Compound gear for a servo: a wheel takes the drive in, and a pinion passes it on. Datum: its lowest face, z up.

- Turns at about 350 rpm on a brass sleeve pressed into it. The sleeve is 3.03 mm across and 12.5 mm long.
- Driven at 12 mm centres by a hardened pinion: 12 teeth, module 0.5, shift +0.3; ratio 3 to 1.
- Drives a hardened wheel at 12 mm centres: 28 teeth, module 0.6, shift -0.3, z 9.05 to 12.55; ratio 2.33 to 1. All teeth 20°.
- Below, it rests on a brass gear 5.8 mm across; above, a thrust bush stands at z 12.8, with 0.1 mm of end play.
- Neighbouring gears turn below z -0.55 and above z 3.35, so the input teeth must stay between them.
- 0.52 N m at stall.
- Hones enter bores of 3 mm and up; teeth cannot be ground.
- 20,000 a year, at a low price.

At stall the output teeth carry 0.52 / 0.0036 = 144 N, so this gear has to be hardened steel. Cutting a wheel and a pinion and joining them would be dear at 20,000 a year. Pressed as one and sintered, they need no joint, and all the shape lies along the pressing direction.

- Wheel: 36 teeth, 2.5 mm face, z 0.15 to 2.65. That leaves 0.7 mm to the gears on either side.
- Pinion: 12 teeth with a +0.3 shift against undercut. It runs up to z 12.7, so it covers the driven wheel's full 3.5 mm face. Load over face and module is 144 / (3.5 x 0.6) = 69 MPa before the tooth's form is counted.
- Bore: 3.0 mm, honed after hardening, for a 0.03 mm press on the sleeve. The wall under the pinion's root is 1.5 mm.
- A thrust hub 0.15 mm high and 4.2 mm across keeps the wheel's face from rubbing below.
- Tooth thickness is cut by 0.035 mm, so that neither mesh runs tight between centres that a moulded case sets.

The model, in FreeCAD:

```python
"""Third gear."""

import math

import FreeCAD as App
import Part
from FreeCAD import Vector

PINION_TEETH = 12
MODULE = {1: 0.4, 2: 0.4, 3: 0.5, 4: 0.6, 5: 0.8}  # by mesh, from the motor on
WHEEL_TEETH = {1: 38, 2: 48, 3: 36, 4: 28, 5: 28}
FACE = {1: 1.6, 2: 2, 3: 2.5, 4: 3.5, 5: 5}
PRESSURE_ANGLE = 20
SHIFT = 0.3  # plus on the pinions, minus on the wheels
BACKLASH = 0.035  # off each gear's teeth, so that no mesh runs tight between its moulded centres
TIP_TRIM = {4: 0.15}  # off the tips of the wheel that runs beside the upper bearing
Z_FIRST_WHEEL, WHEEL_GAP = 35, 0.7  # end play takes 0.4 of the gap between two wheels at most
WHEEL_STACK = (1, 2, 3, 5, 4)
Z_WHEEL = {k: Z_FIRST_WHEEL + sum(FACE[below] + WHEEL_GAP for below in WHEEL_STACK[:n]) for n, k in enumerate(WHEEL_STACK)}  # undersides
STUB_PROUD, END_PLAY = 0.15, 0.1
RUNNING_PLAY = {1: 0.04, 2: 0.03, 3: 0.02, 4: 0.02}  # reamed in brass on the fast pin, honed after hardening on the slow pin
SLEEVE_D = 3
THRUST_HUB_D = {3: 4.2, 4: 5.5}  # the third gear's lies just outside the tips of the second wheel
Z_GEAR_TOP = Z_WHEEL[4] + FACE[4] + STUB_PROUD
Z_PINION = {1: Z_WHEEL[1] - STUB_PROUD, 2: Z_WHEEL[2] - STUB_PROUD, 3: Z_WHEEL[3] - STUB_PROUD, 4: Z_WHEEL[5]}
PINION_L = {1: Z_PINION[3] - END_PLAY - Z_PINION[1], 2: Z_PINION[4] - END_PLAY - Z_PINION[2], 3: Z_GEAR_TOP - Z_PINION[3], 4: Z_GEAR_TOP - Z_PINION[4]}
FAST_PIN_D = 2
SLOW_PIN_D = 3
PIN_D = {1: FAST_PIN_D, 2: SLOW_PIN_D, 3: FAST_PIN_D, 4: SLOW_PIN_D}
GEAR_BORE = {k: SLEEVE_D if k == 3 else PIN_D[k] + RUNNING_PLAY[k] for k in PIN_D}
UP = Vector(0, 0, 1)


def polar(radius, angle):
    return Vector(radius * math.cos(angle), radius * math.sin(angle), 0)


def tip_d(module, teeth, shift):
    return module * (teeth + 2 + 2 * shift)


def half_tooth(module, teeth, shift, thinning, radius):
    """Half the angle that an involute tooth takes up at a radius."""
    pressure = math.radians(PRESSURE_ANGLE)
    local = math.acos(min(1, module * teeth / 2 * math.cos(pressure) / radius))
    at_pitch = (math.pi / 2 + 2 * shift * math.tan(pressure) - thinning / module) / teeth
    return at_pitch + math.tan(pressure) - pressure - math.tan(local) + local


def spline(points):
    curve = Part.BSplineCurve()
    curve.interpolate(points)
    return curve.toShape()


def tooth_gaps(mesh, teeth, shift):
    """All the gaps of a spur gear, round at the root; a tooth points along +x."""
    module, thinning = MODULE[mesh], BACKLASH
    root_r = module * (teeth / 2 - 1.25 + shift)
    start_r = max(module * teeth / 2 * math.cos(math.radians(PRESSURE_ANGLE)), root_r + 0.3 * module)
    end_r = tip_d(module, teeth, shift) / 2 + 0.1 * module
    radii = [start_r + (end_r - start_r) * (k / 4) ** 1.5 for k in range(5)]
    flank = [polar(r, math.pi / teeth - half_tooth(module, teeth, shift, thinning, r)) for r in radii]
    other = [Vector(p.x, -p.y, 0) for p in flank]
    outside = Vector(end_r + module, 0, 0)
    gap = Part.Face(Part.Wire([
        spline(flank),
        Part.LineSegment(flank[-1], outside).toShape(),
        Part.LineSegment(outside, other[-1]).toShape(),
        spline(other),
        Part.Arc(other[0], Vector(root_r, 0, 0), flank[0]).toShape(),
    ]))
    return [gap.rotated(Vector(), UP, (n + 0.5) * 360 / teeth) for n in range(teeth)]


def gear_outline(mesh, teeth, shift, trim=0):
    circle = Part.Circle(Vector(), UP, tip_d(MODULE[mesh], teeth, shift) / 2 - trim)
    disc = Part.Face(Part.Wire([circle.toShape()]))
    disc = disc.rotated(Vector(), UP, 180 / teeth)  # the circle's start falls in a gap, which keeps each tip whole
    return disc.cut(tooth_gaps(mesh, teeth, shift)).Faces[0]


def wheel_outline(k):
    return gear_outline(k, WHEEL_TEETH[k], -SHIFT, TIP_TRIM.get(k, 0))


def pinion_outline(k):
    return gear_outline(k + 1, PINION_TEETH, SHIFT)


k = 3
stock = 0

hub_r = THRUST_HUB_D[k] / 2
hub = Part.makeCone(hub_r - STUB_PROUD, hub_r, STUB_PROUD)
wheel = wheel_outline(k).translated(UP * STUB_PROUD).extrude(UP * FACE[k])
pinion = pinion_outline(k).translated(UP * (STUB_PROUD + FACE[k])).extrude(UP * (PINION_L[k] - FACE[k] - STUB_PROUD))
bore = Part.makeCylinder(GEAR_BORE[k] / 2 - stock, PINION_L[k])

result = wheel.multiFuse([hub, pinion]).removeSplitter().cut(bore)
Part.show(result)
```
